Corner post of a hopping robot's open cage. Heights are from the post's lower end, which may also rest on the floor when the robot is parked.

- An end beam, 19 mm square, butts against one inner face at 387.5 mm. It has an M5 thread there and its gusset an M3 thread at 361 mm; both screws come from the post's side.
- Side-rod fittings sit on both inner faces, each on two M4 screws: at 90.5 and 127 mm, and at 236.5 and 273 mm.
- A hip cylinder's bracket may sit at 200 mm, with one M4 screw in each inner face, 15 mm from the inner corner. It pushes or pulls 120 N along the cage's diagonal.
- All screws and nuts must be reachable with hand tools.
- Mass: 260 g at most.
- Two a year, plus two of opposite hand.

The screws need flat faces and nuts behind them, so the post is a square tube, 30 x 3 mm and 400 mm long, in 6061-T6. It is sawn and milled on all four faces.

The fittings' screws are 36.5 mm apart, so I repeat that pitch up both inner faces. At every screw height the opposite outer wall has a 19 mm hole or a 42 x 19 mm slot, through which a nut or a screw head goes in. The same openings admit the M5 and M3 screws of the beam joint.

A plain tube would weigh 350 g. The outer openings and the 16 mm holes between the inner screws remove nearly 120 g. If this post alone carried the 120 N up to the beam, it would bend with 120 N × 187.5 mm = 22.5 N m. One inner wall on edge, 30 x 3 mm less its 16 mm hole, would take that at 59 MPa. The inner face without the beam has a 24 x 17 mm notch at the top.

The model, in CadQuery:

```python
"""Post."""

import cadquery as cq

CLEAR = {3: 3.4, 4: 4.5, 5: 5.5}
POST, POST_WALL, POST_H = 30, 3, 400
POST_PITCH = 36.5
STATIONS = [POST_H / 2 + k * POST_PITCH for k in range(-5, 6)]
OUTER_HOLES, OUTER_SLOTS = STATIONS[::2], STATIONS[1::2]
INNER_SCREWS = STATIONS[:-1]
INNER_HOLES = [z + POST_PITCH / 2 for z in INNER_SCREWS]
OUTER_D, OUTER_SLOT_L, INNER_D = 19, 42, 16
NOTCH_DEPTH, NOTCH_R = 17, 3.5
TUBE = 19
TOP_Z = 387.5
GUSSET_DROP = 17
X, Y, Z = cq.Vector(1, 0, 0), cq.Vector(0, 1, 0), cq.Vector(0, 0, 1)


def facing(out):
    """A workplane on a face of the post, its z along the outward normal."""
    return cq.Workplane(cq.Plane(out * (POST / 2), Z.cross(out), out))


post = (
    cq.Workplane("XY")
    .rect(POST, POST)
    .rect(POST - 2 * POST_WALL, POST - 2 * POST_WALL)
    .extrude(POST_H)
)

for out in (X, Y):
    post = post.cut(
        facing(out)
        .pushPoints([(0, z) for z in OUTER_HOLES])
        .circle(OUTER_D / 2)
        .pushPoints([(0, z) for z in OUTER_SLOTS])
        .slot2D(OUTER_SLOT_L, OUTER_D, 90)
        .extrude(-POST_WALL)
    )

for out, holes in ((-X, INNER_HOLES), (-Y, INNER_HOLES[:-1])):
    post = post.cut(
        facing(out)
        .pushPoints([(0, z) for z in holes])
        .circle(INNER_D / 2)
        .pushPoints([(0, z) for z in INNER_SCREWS])
        .circle(CLEAR[4] / 2)
        .extrude(-POST_WALL)
    )

notch = (
    cq.Workplane("YZ", origin=(-POST / 2, 0, POST_H))
    .rect(POST - 2 * POST_WALL, 2 * NOTCH_DEPTH)
    .extrude(POST_WALL)
    .edges("|X")
    .fillet(NOTCH_R)
)
post = post.cut(notch)

for z, size in ((TOP_Z, 5), (TOP_Z - TUBE / 2 - GUSSET_DROP, 3)):
    post = post.cut(
        facing(-Y).center(0, z).circle(CLEAR[size] / 2).extrude(-POST_WALL)
    )

result = post
```
